The floor of a rolling office cabinet ties its walls together and passes their load to the casters. Datum: top of the floor, centre of the width, front line of the case.

- Side walls: inner faces at x = ±449.2. Their folded front edges reach in to x = ±438 and back to y = 6. Their rear edges turn in to x = ±438 too, flat against the back, from y = 448.4 to 449.2.
- Back: inner face at y = 449.2. Front rail: rear face at y = 0.8. All walls reach 26 mm below the floor and are joined to it there.
- A partition stands on it at x = 50.
- Underneath, a caster channel, open at the top, is spot welded to it by two flanges, from y = 7 to 20 and from y = 60 to 73. Between them it is hollow from y = 24 to 56 and 18 mm deep, so the track's rivets have room. A 22 kg bar touches the floor from y = 287 to 447. The bar hangs on M5 screws from above at (-200, 430), (300, 430), (80, 305) and (410, 305).
- A 460 mm PVC door track lies on top, held by 4 mm rivets at x = -394, -194 and 6, y = 27. It grows with warmth.
- Load: 25 kg spread over the part left of the partition.
- Dry office; 4,000 a year.

The floor has to join four walls and carry 25 kg between two supports underneath. I make it from 0.8 mm DC01 sheet, laser cut, folded, spot welded and later powder coated.

The unsupported strip between channel and bar is 214 mm wide. Under 25 kg spread over 499 x 448 mm it sees about 59 MPa, so thicker sheet isn't needed.

All four edges turn down 24 mm. That gives the spot welds a broad lap on each wall and stays 2 mm above the walls' lower ends. The side flanges run only from y = 7 to 446, and the front and rear ones stop at x = ±437.6, which leaves the corners free for the walls' folded edges.

The track's rivets go through slots of 6 x 4.3 mm, long in x. Over 25 K the PVC grows about 0.8 mm, and the slots let it. The bar's screws get 6.4 mm holes, so that four tapped holes in a heavy bar can be found.

CAD program (CadQuery, mm):

```python
"""Base."""

import cadquery as cq

T = 0.8
RELIEF = 2
SEAM = 0.2
CLEAR = 6.4
WIDTH, DEPTH = 900, 450
BOTTOM = 44
FLOOR = 70
EDGE, RETURN = 12, 6  # width of the side walls' front edges, and how far they turn back
INSIDE = WIDTH / 2 - T
LEFT, DIVIDER_X, RIGHT = EDGE - WIDTH / 2, 50, WIDTH / 2 - EDGE
CUPBOARD_X = (LEFT + DIVIDER_X) / 2
FLANGE_FROM = RETURN + 1
FLANGE_TO = DEPTH - 4
WEIGHT_SCREWS = [(-200, 430), (300, 430), (80, 305), (410, 305)]
RIVET_X = (-200, 0, 200)
RIVET_Y = 27
RIVET_HOLE = 4.3
RIVET_SLOT = 6


def folded(plane, bends, low, high, z, start, end, t=T):
    """Sheet with its top at 0 and both sides folded down to z, from start to end."""
    sheet = (
        cq.Workplane(plane)
        .workplane(offset=start)
        .moveTo(low, z)
        .rect(high - low, -z, centered=False)
        .extrude(end - start)
        .edges(bends)
        .fillet(2 * t)
    )
    hollow = (
        cq.Workplane(plane)
        .workplane(offset=start)
        .moveTo(low + t, z)
        .rect(high - low - 2 * t, -z - t, centered=False)
        .extrude(end - start)
        .edges(bends)
        .fillet(t)
    )
    return sheet.cut(hollow)


y, z = DEPTH - T, BOTTOM + RELIEF - FLOOR
base = folded("YZ", "|X and >Z", T, y, z, LEFT + 2 * SEAM, RIGHT - 2 * SEAM)
base = base.union(folded("XZ", "|Y and >Z", -INSIDE, INSIDE, z, -FLANGE_TO, -FLANGE_FROM))
base = (
    base.copyWorkplane(cq.Workplane("XY"))
    .pushPoints([(CUPBOARD_X + x, RIVET_Y) for x in RIVET_X])
    .slot2D(RIVET_SLOT, RIVET_HOLE)
    .cutBlind(-T)
)
base = base.copyWorkplane(cq.Workplane("XY")).pushPoints(WEIGHT_SCREWS).hole(CLEAR)

result = base
```
